A folding propeller's two blades turn on shoulder screws, which are held below by the hub and above by this part. The part lies on the hub's round boss, 17.6 mm across; two M3 screws on a 12 mm circle hold it down, and the blades' screws stand at ±20 mm on the same line, with 3.97 mm shoulders 10 mm long that start 8 mm below the boss's face and heads that come down on top. At 6,000 rpm each blade pulls outward with 820 N, of which about 360 N reaches this part. Any one must fit any hub. It runs in the open air, and we need 160 a year.

The shoulders end 2 mm above the boss, so 2 mm is the thickness that the screws allow. I check that it is enough. On a 4 mm bore, 360 N gives 360 / (4 × 2) = 45 MPa, and the 17 mm wide strip, less a 4 mm hole, sees 14 MPa. 6061-T6 sheet stands both easily.

The outline is a plain slot shape, 57 × 17 mm, cut by laser. It covers the blade washers and has no corners. Two 3.4 mm holes pass the hub's screws, and there is a 4 mm hole in the middle.

The pivot bores are another matter. The shoulders have only 0.03 mm of play, and a laser-cut hole is too rough for that. Both bores are therefore drilled and reamed to 4 mm H7 in one set-up on the mill, within a position zone of 0.03 mm, so parts can be swapped between hubs.

The model, in CadQuery:

```python
"""Clamp plate."""

import cadquery as cq

M3_CLEAR = 3.4
PROP_PCD = 12
PILOT_D = 4
PIVOT_R = 20
CLAMP_T = 2
ROOT_W = 16
PIVOT_D = 4
PIVOT_BORE = PIVOT_D

PIVOTS = [(PIVOT_R, 0), (-PIVOT_R, 0)]
HUB_SCREWS = [(PROP_PCD / 2, 0), (-PROP_PCD / 2, 0)]

result = (
    cq.Workplane("XY")
    .slot2D(2 * PIVOT_R + ROOT_W + 1, ROOT_W + 1)
    .extrude(CLAMP_T)
    .faces(">Z")
    .workplane(origin=(0, 0, CLAMP_T))
    .hole(PILOT_D)
    .pushPoints(HUB_SCREWS)
    .hole(M3_CLEAR)
    .faces(">Z")
    .workplane(origin=(0, 0, CLAMP_T))
    .pushPoints(PIVOTS)
    .hole(PIVOT_BORE)
)
```
